The tray is the head of a toy robot: it carries a solar panel of 32 x 41 x 2.5 mm on a foam pad of 14 x 26 x 3 mm, and turns by hand up to 20 degrees each way. Zero is the middle of its top rim. The neck pin comes up from below, its collar 7.5 mm down; its split 4.6 mm peg grips over 4.2 mm, where its prongs swell to 4.8 mm, and ends in barbs. A fixed post 4 mm wide stands 7.2 to 12.6 mm behind the neck, its top 5.5 mm below the rim, and can end the swing. Two ring-shaped eyes with 4.7 mm bores push on in front, 18.4 mm apart and 4.1 mm down; three small ribs in each bore leave 4.56 mm between them, and grip. Two 0.8 mm leads run from the panel to a motor 6 mm across, already soldered on, which has to pass through. A pull on the leads must not reach the solder. The head weighs about 10 g, works in full sun, and is needed 100,000 times a year.

The panel needs a stiff, light plate a little larger than itself, so I mould a dish of 35.6 x 45 mm in ABS with a 1.4 mm rim. The foam stands in its 1.5 mm recess and lifts the panel just clear of the rim. An arched underside makes the floor thickest in the middle, where the neck joins.

The neck socket is 4.6 mm wide for 4.2 mm and then 5.4 mm. It squeezes the pin's prongs, which holds the head where it is turned. Two ribs, splayed 20 degrees to either side, brace the socket and meet the post at each end of the swing.

A window of 8 x 8.4 mm near one rear corner lets the motor through. Ahead of it two ribs leave a gap of 1.4 mm, and the two leads, 1.6 mm side by side, are pressed in. That pinch and the turn down through the window take a tug before it reaches the solder. The eyes sit on 4.6 mm pegs, slotted from below to avoid sink marks.

The part in CadQuery (millimetres):

```python
"""Tray. A rimmed dish with an arched underside, two eye pegs in front, the neck socket below and a window for the leads."""

import math
import cadquery as cq

HOLE = 5
PLAY = 0.2
LEAD_IN = 0.3
DRAFT = 1
CORE_DRAFT = 0.6
LAND = 2.8  # the part of a deep ABS seat that stays straight, and grips
SOCKET_WALL = 1.2
SOCKET_D = HOLE + 2 * SOCKET_WALL
GRIP_D = 4.6
GRIP_LENGTH = 4.2
GRIP_MOUTH = 5.4
PINCH_WIDTH = 1.4
TRAY_SIZE, TRAY_EDGE, TRAY_ARCH, TRAY_RIM, TRAY_DEPTH = (35.6, 45), 2.5, 1.5, 1.4, 1.5
NECK_LENGTH, NECK_SWING = 7.5, 20
NECK_RIB = 1.3
NECK_RIB_REACH = 12.5
NECK_STOP = 4
EYE_PITCH, EYE_DROP = 18.4, 4.1
EYE_BORE = 4.7
EYE_PEG_LENGTH, EYE_LUG_D = 3.4, 6.4
EYE_PEG_CORE, EYE_PEG_CORE_AT, EYE_PEG_CORE_TOP = (1.4, 2), 1.2, 1  # a slot in each peg's underside
EYE_PLAY = 0.1
LEAD_WINDOW, LEAD_WINDOW_SIZE = (-12, 16.5), (8, 8.4)  # the motor passes through it
LEAD_CLIP_AT, LEAD_CLIP_SIZE = 5, (1.4, 5, 1.8)  # two ribs pinch the leads on their way to the window


def rise(length):
    return length * math.tan(math.radians(CORE_DRAFT))


def peg(diameter, length):
    """Stands on z = 0, with a lead-in at its tip."""
    return cq.Workplane("XY").circle(diameter / 2).extrude(length).faces(">Z").edges().chamfer(LEAD_IN)


def friction_eye(length):
    """The room of the stepped hole that goes up from z = 0 and takes a friction peg."""
    bore, mouth = GRIP_D / 2, GRIP_MOUTH / 2
    return (
        cq.Workplane("XZ")
        .polyline([(0, 0), (bore + LEAD_IN, 0), (bore + rise(GRIP_LENGTH - LAND), LEAD_IN), (bore, GRIP_LENGTH - LAND), (bore, GRIP_LENGTH),
                   (mouth, GRIP_LENGTH), (mouth + rise(length - GRIP_LENGTH), length), (0, length)])
        .close()
        .revolve(360, (0, 0, 0), (0, 1, 0))
    )


width, length = TRAY_SIZE
tray = (
    cq.Workplane("XZ")
    .moveTo(-width / 2, -TRAY_EDGE)
    .lineTo(0.1 - width / 2, 0)
    .lineTo(width / 2 - 0.1, 0)
    .lineTo(width / 2, -TRAY_EDGE)
    .threePointArc((0, -TRAY_EDGE - TRAY_ARCH), (-width / 2, -TRAY_EDGE))
    .close()
    .extrude(length / 2, both=True)
)

lugs = (
    cq.Workplane("XZ", origin=(0, -length / 2, -EYE_DROP))
    .rarray(EYE_PITCH, 1, 2, 1)
    .circle(EYE_LUG_D / 2)
    .extrude(-TRAY_RIM - PLAY)
    .intersect(
        cq.Workplane("XY", origin=(0, -length / 2, -TRAY_EDGE))
        .rect(width, 2 * TRAY_RIM + PLAY)
        .extrude(-EYE_LUG_D, taper=DRAFT)
    )
)
tray = tray.union(lugs)

# draft on both ends
end, inner = length / 2, length / 2 - 0.1
ends = (
    cq.Workplane("YZ")
    .polyline([(-inner, 0), (-end, -TRAY_EDGE), (-end, -EYE_DROP), (-inner, -NECK_LENGTH), (inner, -NECK_LENGTH), (end, -TRAY_EDGE), (inner, 0)])
    .close()
    .extrude(width, both=True)
)
tray = tray.intersect(ends).faces(">Z").edges().fillet(0.3)

dish = (
    cq.Workplane("XY")
    .rect(width - 2 * TRAY_RIM, length - 2 * TRAY_RIM)
    .extrude(-TRAY_DEPTH, taper=5)
)
window = (
    cq.Workplane("XY", origin=(*LEAD_WINDOW, -TRAY_EDGE))
    .placeSketch(cq.Sketch().rect(*LEAD_WINDOW_SIZE).vertices().fillet(1))
    .extrude(TRAY_ARCH, both=True, taper=-DRAFT)
)
tray = tray.cut(dish).cut(window)

clip = (
    cq.Workplane("XY", origin=(LEAD_WINDOW[0], LEAD_CLIP_AT, -TRAY_DEPTH))
    .rarray(PINCH_WIDTH + LEAD_CLIP_SIZE[0], 1, 2, 1)
    .rect(*LEAD_CLIP_SIZE[:2])
    .extrude(LEAD_CLIP_SIZE[2])
    .faces(">Z")
    .edges()
    .chamfer(LEAD_IN)
)
tray = tray.union(clip)

eye_peg = peg(EYE_BORE - EYE_PLAY, EYE_PEG_LENGTH).rotate((0, 0, 0), (1, 0, 0), 90)
for x in (-EYE_PITCH / 2, EYE_PITCH / 2):
    tray = tray.union(eye_peg.translate((x, 0.1 - length / 2, -EYE_DROP)))
peg_cores = (
    cq.Workplane("XY", origin=(0, -length / 2 - EYE_PEG_CORE_AT, EYE_PEG_CORE_TOP - EYE_DROP))
    .rarray(EYE_PITCH, 1, 2, 1)
    .rect(*EYE_PEG_CORE)
    .extrude(-EYE_BORE)
)
tray = tray.cut(peg_cores)

neck_height = NECK_LENGTH - TRAY_EDGE
socket = (
    cq.Workplane("XY", origin=(0, 0, -NECK_LENGTH))
    .circle(SOCKET_D / 2)
    .extrude(neck_height, taper=-DRAFT)
)
tray = tray.union(socket)

# two ribs brace the socket, and end the head's swing
spread = 2 * neck_height * math.tan(math.radians(DRAFT))
for side in (1, -1):
    rib = (
        cq.Workplane("XY", origin=(0, 0, -NECK_LENGTH))
        .transformed(rotate=(0, 0, -side * NECK_SWING))
        .center(side * (NECK_STOP + NECK_RIB + 0.1) / 2, NECK_RIB_REACH / 2)
        .rect(NECK_RIB, NECK_RIB_REACH)
        .workplane(offset=neck_height)
        .rect(NECK_RIB + spread, NECK_RIB_REACH + spread)
        .loft(ruled=True)
    )
    tray = tray.union(rib)

tray = tray.cut(friction_eye(NECK_LENGTH).translate((0, 0, -NECK_LENGTH)))

result = tray
```
